- Anchors the outer end of a spiral spring inside a rotating steel drum case. 8,000 are needed a year.
- Datum: the case's axis; x and z across it, y along it (mm).
- Case wall: 0.91 mm steel, inner radius 65. The catch is fixed to it on the side of positive z.
- Spring: strip 0.9 thick, 55 wide, centred at y 32.5. Its last coil comes down at x 59, turns back through 180° with an inner radius of 2 about x 61.5, z 0, and ends in a 6 mm tail that points up, next to the wall.
- The hook must slip on along y when the spring is loaded into the case.
- Load: 10.8 N m of spring torque, which is 183 N at the last coil, pulling toward positive z. It varies with every stroke, 100,000 times.
- Packed in grease.

The spring's hook needs a lip to pull on, with space behind it for the tail. A strip of DC01, 2.66 mm thick and 30 mm wide, gives both after two bends in a progressive die.

The lip is straight for 17.4 mm while the wall curves away from it. The gap behind it therefore opens to 2.2 mm at the tip, and the 0.9 mm tail fits in. The lip's end sits in the hook's bend, with 0.7 mm free on each side, so the hook slides on sideways.

The spring pushes the lip lengthways toward its foot and hardly bends it: 183 N × 2.45 mm on a section modulus of 35 mm³ gives 13 MPa. Soft steel is enough for that, even over 100,000 strokes.

An 18.6° kink leads to the foot, which is curved to the wall's 65 mm radius for 20° so that it lies flat for welding. Two 5 mm spot welds take the pull in shear, at 183 / 39 = 5 MPa.

The model, in build123d:

```python
"""Spring catch. x and z are measured from the case's axis; y 0 is the middle of the catch's width, which sits at y 32.5 in the case."""

from math import cos, radians, sin
from build123d import *

CUP_R = 65
SPRING_BEND = 2.45
COILS = [14, 14, *[16 + 38 * k / 47 for k in range(48)], 59.05]  # radius at each half turn; loaded coils bunch to one side
CATCH_T, CATCH_W, CATCH_START = 2.66, 30, (COILS[-1] + SPRING_BEND, -1.48)
CATCH_PATH = [17.4, (18.6, 4), 3, (20, CUP_R - CATCH_T / 2), 3]  # a lip, and a long foot on the wall


def polar(r, angle):
    return r * cos(radians(angle)), r * sin(radians(angle))


def strip(start, heading, path, thickness):
    """The edge of a bent strip. The path of its middle lists straights and (angle to the left, radius)."""
    with BuildSketch() as sketch:
        with BuildLine():
            ends = []
            for side in (thickness / 2, -thickness / 2):
                first = point = Vector(start) + polar(side, heading + 90)
                way = heading
                for move in path:
                    if isinstance(move, tuple):
                        angle, radius = move
                        point = JernArc(point, polar(1, way), radius - side * angle / abs(angle), angle) @ 1
                        way += angle
                    else:
                        point = PolarLine(point, move, way) @ 1
                ends.append((first, point))
            for pair in zip(*ends):
                Line(*pair)
        make_face()
    return sketch.sketch


with BuildPart() as catch:
    with BuildSketch(Plane.XZ):
        add(strip(CATCH_START, 90, CATCH_PATH, CATCH_T))
    extrude(amount=CATCH_W / 2, both=True)

result = catch.part
```
